- Joins a powered thumb to the palm: the thumb bends on it by 36°, and it swings by 90°.
- Datum: bend axis, along y. x toward the thumb's pad, y toward the palm, z up the thumb (mm).
- Thumb root: 10.6 wide, axle 3.
- The thumb's motor, 12 across, hangs down past the bend axis, centred on x 8.7 when bent. It tilts with the thumb. A 2.1 lead leaves it low on the palm side.
- Coupling bar anchored at x 22, z 7, with its face at y 5.8; axle 2.5.
- Swing shaft, 3 across, through (29.6, 14.4, 1.2), leaning 10° toward the palm. 7.1 is free along it, between worm wheel and bracket. The wheel, its hub 11.8 across, turns the part through a 2 mm dowel at radius 4, which leaves the wheel's top at (26.8, 11.1, -1.7).
- Bracket posts on the palm side, 7.5 either side of the shaft along a line turned 24° from x toward y, must end the swing: 15° back from the pose drawn, and 75° on, as the pad turns toward the palm.
- 50 N on the pad, up to 76 from the bend axis.
- Under a silicone boot; 500 yearly.

The two axes lie 30 mm apart with a motor between them, so the part is a fork that bows round the motor and ends in a hub. It is milled from 7075-T6; the hub is cut in a second setting because the shaft leans 10°.

The cheeks are 2.2 mm thick and 10.8 mm apart. The bow has a 6.3 mm inner radius, 0.3 mm more than the motor's, and a step in its top gives room as the thumb straightens.

On the palm side the cheek becomes an arch, open underneath for the lead and raised to 5.5 mm to win back some section. With 50 × 76 = 3.8 N m from the thumb, this arch is the weak spot and must be tested.

The shaft is pressed into the hub. A lug with a 1.5 mm round end meets the posts, so no separate stop is needed.

CAD program (FreeCAD, mm):

```python
"""Thumb carrier."""

import math
import FreeCAD as App
import Part
from FreeCAD import Vector

PRESS = 0.02
SIDE_PLAY = 0.1
KNUCKLE_D = 3
AXLE_D = 2.5
PIN_D = 2
MOTOR_D = 12
THUMB_AT, THUMB_YAW, THUMB_LEAN = (-41.6, -38, 28.8), 4, 10
SWING_RANGE = (-15, 75)
BAR_ANCHOR = (22, 7)
THUMB_BAR_T = 1.5
ROOT_HALF = 5.3
LEVER_HALF = 4.2
FORK_T, FORK_BEND, CARRIER_HALF, HUB_R, HUB_TOP, HUB_Z = 2.2, (8.5, 12), 3.5, 4.6, 7.5, (29, 36)
TILT_RELIEF_X, TILT_RELIEF_Z = 6, 1.5  # a step in the top of the fork, into which the motor leans as the thumb straightens
LEAD_ARCH, ARCH_TOP = (9, 15.5), 5.5  # the carrier's inner cheek steps over the motor's lead
EAR_SPAN = (LEVER_HALF + THUMB_BAR_T + 2 * SIDE_PLAY, 9.4)
SWING_AT, SWING_HEADING = (-13, -22), 28
WALL_X = 7.5
LUG_R = 1.5
SHAFT_D = 3
WHEEL_HUB_D, WHEEL_DOWEL_R, WHEEL_DOWEL_ANGLE = 11.8, 4, 200
X, Y, Z = Vector(1, 0, 0), Vector(0, 1, 0), Vector(0, 0, 1)
THUMB = App.Placement(Vector(*THUMB_AT), App.Rotation(Z, THUMB_YAW) * App.Rotation(X, THUMB_LEAN))
SWING = App.Placement(Vector(*SWING_AT, 0), App.Rotation(Z, SWING_HEADING))


def point(place, *at):
    return place.multVec(Vector(*at))


def polar(r, angle, origin=(0, 0)):
    return origin[0] + r * math.cos(math.radians(angle)), origin[1] + r * math.sin(math.radians(angle))


def heading(a, b):
    return math.degrees(math.atan2(b[1] - a[1], b[0] - a[0]))


def rect(x0, x1, y0, y1):
    corners = [(x0, y0), (x1, y0), (x1, y1), (x0, y1), (x0, y0)]
    return Part.Face(Part.makePolygon([Vector(x, y, 0) for x, y in corners]))


def disc(at, r):
    return Part.Face(Part.Wire([Part.Circle(Vector(*at, 0), Z, r).toShape()]))


def strap(a, ra, b, rb):
    """Two eyes and the tangents between them."""
    way, spread = heading(a, b), math.degrees(math.acos((ra - rb) / math.dist(a, b)))
    a1, a2, b1, b2 = (Vector(*polar(r, way + s * spread, c), 0) for c, r in ((a, ra), (b, rb)) for s in (1, -1))
    return Part.Face(Part.Wire([
        Part.Arc(a1, Vector(*polar(-ra, way, a), 0), a2).toShape(),
        Part.LineSegment(a2, b2).toShape(),
        Part.Arc(b2, Vector(*polar(rb, way, b), 0), b1).toShape(),
        Part.LineSegment(b1, a1).toShape(),
    ]))


def along_y(sketch, y0, y1):
    return sketch.rotated(Vector(0, 0, 0), X, 90).translated(Y * y0).extrude(Y * (y1 - y0))


def along_z(sketch, z0, z1):
    return sketch.translated(Z * z0).extrude(Z * (z1 - z0))


def hole(part, at, way, d, depth, sink=0):
    """A hole from a face, with a 90 degree countersink if asked."""
    part = part.cut(Part.makeCylinder(d / 2, depth, at, way))
    if sink:
        part = part.cut(Part.makeCone(sink / 2, d / 2, (sink - d) / 2, at, way))
    return part


def swing_in_thumb():
    return THUMB.inverse() * SWING


def stop_lug():
    """The middle of the lug's round end, which meets a post of the bracket at each end of the swing."""
    low, high = SWING_RANGE
    return polar((WALL_X - LUG_R) / math.sin(math.radians(high - low) / 2), 90 - (low + high) / 2)


def bow(r):
    return strap((FORK_BEND[0], 0), r, (FORK_BEND[1], 0), r)


swing, inner, room = swing_in_thumb(), ROOT_HALF + SIDE_PLAY, MOTOR_D / 2 + 0.3
outer, hub = inner + FORK_T, tuple(point(swing, 0, 0, sum(HUB_Z) / 2))[:2]
up = swing.Rotation.multVec(Z)

carrier = along_z(strap((0, 0), 2 * LUG_R, stop_lug(), LUG_R), HUB_Z[0] - 2, HUB_Z[0] + 9)
carrier = carrier.transformed(swing.toMatrix())
carrier = carrier.common(along_z(rect(0, 50, 0, 40), -CARRIER_HALF, CARRIER_HALF))
carrier = carrier.fuse(along_z(strap((18.9, 5.1), 4.2, hub, HUB_R), -CARRIER_HALF, CARRIER_HALF)).removeSplitter()
carrier = carrier.fuse(along_z(bow(room + FORK_T), -CARRIER_HALF, ARCH_TOP)).removeSplitter()
carrier = carrier.cut(along_z(rect(-9, 30, -12, EAR_SPAN[0]), CARRIER_HALF, ARCH_TOP))
carrier = carrier.fuse(along_y(strap((0, 0), CARRIER_HALF, (FORK_BEND[0], 0), CARRIER_HALF), -outer, outer)).removeSplitter()
carrier = carrier.cut(along_z(rect(-9, FORK_BEND[0], -inner, inner), -9, 9))
carrier = carrier.cut(along_z(bow(room), -9, 9))
carrier = carrier.cut(along_z(strap((TILT_RELIEF_X, 0), room, (FORK_BEND[0], 0), room), TILT_RELIEF_Z, 9))
carrier = carrier.cut(along_z(rect(*LEAD_ARCH, 0, 12), -9, 0))
carrier = carrier.fuse(along_y(strap((BAR_ANCHOR[0], 0), 2.4, BAR_ANCHOR, 2.4), *EAR_SPAN)).removeSplitter()
carrier = carrier.fuse(along_z(disc(hub, HUB_R - 0.6), CARRIER_HALF, HUB_TOP)).removeSplitter()
carrier = carrier.cut(along_y(disc((0, 0), KNUCKLE_D / 2), -12, 12))
carrier = carrier.cut(along_y(disc(BAR_ANCHOR, AXLE_D / 2), 0, 12))
carrier = hole(carrier, point(swing, 0, 0, HUB_Z[0]), -up, WHEEL_HUB_D + 0.6, 5)
carrier = hole(carrier, point(swing, 0, 0, HUB_Z[1]), up, 11, 5)
carrier = hole(carrier, point(swing, 0, 0, HUB_Z[1]), -up, SHAFT_D - PRESS, 9, sink=SHAFT_D + 0.6)
carrier = hole(carrier, point(swing, *polar(WHEEL_DOWEL_R, WHEEL_DOWEL_ANGLE), HUB_Z[0]), up, PIN_D - PRESS, 3.4)

result = carrier.removeSplitter()
Part.show(result)
```
